At each end of a rubber track's lower run, a pair of wheels turns the track round; the loop's length fixes their running diameter at 150 mm. The wheels straddle two rows of guide lugs whose outer sides lie 63 mm from the track's middle, on bearings centred at 83 mm, and each holds an aluminium core 36 mm wide, 56 mm in diameter with a 59 mm band in its middle, 12 mm wide between 45 degree flanks. One wheel carries up to 6 kN when a stone is caught, runs at about 530 rpm in mud and grit, and is needed 1,600 times a year.

At 1,600 a year a mould pays, and moulding locks the wheel to its core without any fastener. PA6-GF30 is stiff enough for the load, and does not rust in mud.

A solid wheel would sink and warp, so I keep the walls thin and alike: a 3 mm web in the middle, a rim of about 4 mm, and 4 mm round the core, of which its band leaves 2.4 mm. Six ribs on each face, 2.8 mm thick at the root and 2.2 at the tip, hold the rim up. All the inner corners have a 1.5 mm radius; more would gather melt at the rim.

The mould parts through the web's middle, with 1.5 degrees of draft to both sides, and 1 degree on the ribs. The width of 36 mm leaves 2 mm to the lugs. Six 18 mm holes between the ribs let mud out, and 10 mm of web remains between hole and rim, where the melt's fronts meet.

CAD program (FreeCAD, mm):

```python
"""Idler wheel. The origin lies in the wheel's middle, 83 mm from the track's middle; z runs along the axle."""

import math
import FreeCAD as App
import Part
from FreeCAD import Vector

IDLER_R = 75
WHEEL_W = 36
WHEEL_WALL, WHEEL_WEB, WHEEL_HOLE_D, INSERT_D, INSERT_BAND = 4, 3, 18, 56, (59, 12)
WHEEL_RIBS, WHEEL_RIB, WHEEL_FILLET = 6, (2.8, 2.2), WHEEL_WEB / 2  # count; thickness at root and tip; in every corner of hub, rim, web and ribs

ORIGIN, AXLE = Vector(0, 0, 0), Vector(0, 0, 1)


def polygon(*points):
    """A flat face with these corners."""
    return Part.Face(Part.makePolygon([*points, points[0]]))


def turned(*corners, angle=360):
    """A body of revolution about z through (diameter, z) corners."""
    return polygon(*[Vector(d / 2, 0, z) for d, z in corners]).revolve(ORIGIN, AXLE, angle)


def insert_outside():
    """Its corners; the band keys it into the wheel."""
    band, wide = INSERT_BAND
    upper = [(band, wide / 2), (INSERT_D, (wide + band - INSERT_D) / 2), (INSERT_D, WHEEL_W / 2)]
    return [(d, -z) for d, z in upper[::-1]] + upper


def wheel_pocket(hub, rim, draft):
    """The room between two ribs, on one side of the web, with all its corners rounded."""
    floor, half, (root, tip) = WHEEL_WEB / 2, WHEEL_W / 2, (v / 2 for v in WHEEL_RIB)
    pitch = 360 / WHEEL_RIBS
    pocket = turned((2 * hub, floor), (2 * rim, floor), (2 * (rim + draft), half), (2 * (hub - draft), half), angle=pitch)
    rib = polygon(
        Vector(0, -root, floor), Vector(0, root, floor), Vector(0, tip, half), Vector(0, -tip, half)
    ).extrude(Vector(rim + WHEEL_WALL, 0, 0))
    pocket = pocket.cut(rib).cut(rib.rotated(ORIGIN, AXLE, pitch)).Solids[0]
    # all edges but those of the open side
    return pocket.makeFillet(WHEEL_FILLET, [e for e in pocket.Edges if e.CenterOfMass.z < half - 1])


radius = IDLER_R

half, hub, rim = WHEEL_W / 2, INSERT_D / 2 + WHEEL_WALL, radius - WHEEL_WALL - 0.3
draft = half * math.tan(math.radians(1.5))
upper = [(0, half), (radius - draft - 1, half), (radius - draft, half - 1), (radius, 0)]
pocket = wheel_pocket(hub, rim, draft)
disc = turned(*[(2 * r, -z) for r, z in upper], *[(2 * r, z) for r, z in upper[-2::-1]])
hole = Part.makeCylinder(WHEEL_HOLE_D / 2, WHEEL_W, Vector((hub + rim) / 2, 0, -half))
for i in range(WHEEL_RIBS):
    angle = i * 360 / WHEEL_RIBS
    for side in (pocket, pocket.mirror(ORIGIN, AXLE)):
        disc = disc.cut(side.rotated(ORIGIN, AXLE, angle + 180 / WHEEL_RIBS))
    disc = disc.cut(hole.rotated(ORIGIN, AXLE, angle))
disc = disc.cut(turned((0, -half), *insert_outside(), (0, half)))

result = disc
Part.show(result)
```
